In a back-support exoskeleton, this part stores energy as the wearer bends and gives it back as he rises. One works behind each thigh, between a cloth cuff and a rope.

Datum: the cuff's lower edge, measuring up the thigh.
- Lower end: sewn to a webbing tie on the cuff's inner face. The cuff's edge binding covers the first 7 mm.
- Upper end: hangs on a yoke's bar, 7 mm deep and 3.8 mm thick, in an opening 33 mm wide. At rest the bar's middle is at 178 mm.
- At 90° of hip bend the yoke has been drawn up 133 mm, and the pull should be 140 N.
- Worst case, at 120°: 178 mm and 200 N.
- Up to 15 bends a minute, in sweat, under a pad against the thigh. It must lie flat.
- 6,000 a year.

A stretch of 178 mm within so short a length rules out a flat metal spring, and plain rubber sheet would tear at its stitches. Woven elastic, natural-rubber threads in a polyester weave, stretches by 140% and can be sewn.

The webbing is 32 mm wide, to fit the yoke's 33 mm opening, and 1.5 mm thick. It is doubled over the bar, so two strands share the pull and no separate upper fastening is needed. At 140 N they carry 140 / (2 × 32 × 1.5) = 1.5 MPa.

Both ends start 8 mm up, just clear of the binding, and are box-stitched over 30 mm. That leaves 140 mm free to the bar. A draw of 133 mm is then 95% of stretch, and the worst case 127%, inside what the weave allows. A lap 13 mm longer would use up that margin.

Each piece is cut from the roll with a heated rule. Force and fatigue life have to be tested on the chosen webbing.

The model, in FreeCAD:

```python
"""Elastic. Woven elastic for 140% of stretch: natural-rubber threads in a polyester weave, which takes the stitches. It is doubled over the yoke, and both ends are box-stitched low on the cuff.
A bend of 90 degrees draws 133 mm, or 95%, at 140 N: 24 N m from both legs"""

import math
import FreeCAD as App
import Part
from FreeCAD import Vector

WEB_T = 1
PLY = WEB_T + 0.02
TAPE_T = 0.5
ELASTIC_W, ELASTIC_T, ELASTIC_LAP, ELASTIC_FREE = 32, 1.5, 30, 140
TIE_FOOT = 8
TIE_KNEE = 97
YOKE_T = 4
YOKE_BAR = 7


def curve(points):
    """A line through two points, a spline through more."""
    if len(points) == 2:
        return Part.makeLine(*points)
    spline = Part.BSplineCurve()
    spline.interpolate(points)
    return spline.toShape()


def seam(way, across, lift):
    """A line beside the middle of a course, lifted off it: the points of each run and each fold in turn."""
    corners = [point + Vector(0, across, 0) for point, radius in way]
    runs = [(b - a).normalize() for a, b in zip(corners, corners[1:])]
    faces = [run.cross(Vector(0, 1, 0)) for run in runs]
    spans, start = [], corners[0] + faces[0] * lift
    for k in range(1, len(runs)):
        radius = way[k][1]
        angle = runs[k - 1].getAngle(runs[k])
        turn = math.copysign(1, runs[k].dot(faces[k - 1]))
        reach = radius * math.tan(angle / 2)
        centre, arc = corners[k] - runs[k - 1] * reach + faces[k - 1] * (turn * radius), []
        for t in (i / 8 for i in range(9)):
            face = faces[k - 1] * math.cos(t * angle) - runs[k - 1] * (turn * math.sin(t * angle))
            arc.append(centre + face * (lift - turn * radius))
        spans += [[start, arc[0]], arc]
        start = arc[-1]
    return [*spans, [start, corners[-1] + faces[-1] * lift]]


def layer(way, width, low, high):
    """One thickness of cloth or foam along a course."""
    under, over = (seam(way, -width / 2, lift) for lift in (low, high))
    back = [span[::-1] for span in over[::-1]]
    outline = [*under, [under[-1][-1], back[0][0]], *back, [back[-1][-1], under[0][0]]]
    profile = Part.Face(Part.Wire([curve(points) for points in outline]))
    return profile.extrude(Vector(0, width, 0))


STRANDS = [-PLY - ELASTIC_T / 2 - k * (ELASTIC_T + 0.02) for k in (0, 1)]  # the elastic's two ends, stitched on the tie and through the cuff
YOKE_AT = TIE_FOOT + ELASTIC_LAP + ELASTIC_FREE
STRETCH = App.Placement(Vector(YOKE_AT, 0, 10), App.Rotation(Vector(0, 1, 0), -4))  # the yoke's plane: 10 to the rear (z) of the cuff's inner face, and leaning 4 degrees rearward as it rises (x)


def elastic_way():
    """The elastic's middle line: rows of (point, radius of the fold there)."""
    top, off, fold, over = (YOKE_BAR + ELASTIC_T) / 2 + 0.05, (YOKE_T + ELASTIC_T) / 2, 1.5 * ELASTIC_T, TAPE_T + 0.2
    strands = [[(Vector(TIE_FOOT, 0, z), 0),
                (Vector(TIE_KNEE, 0, z - over), 30),
                (STRETCH.multVec(Vector(-20, 0, k * off)), 30),
                (STRETCH.multVec(Vector(top, 0, k * off)), fold)]
               for z, k in zip(STRANDS, (1, -1))]
    return [*strands[1], *strands[0][::-1]]


way = elastic_way()
width = ELASTIC_W
thick = ELASTIC_T

result = layer(way, width, -thick / 2, thick / 2)
Part.show(result)
```
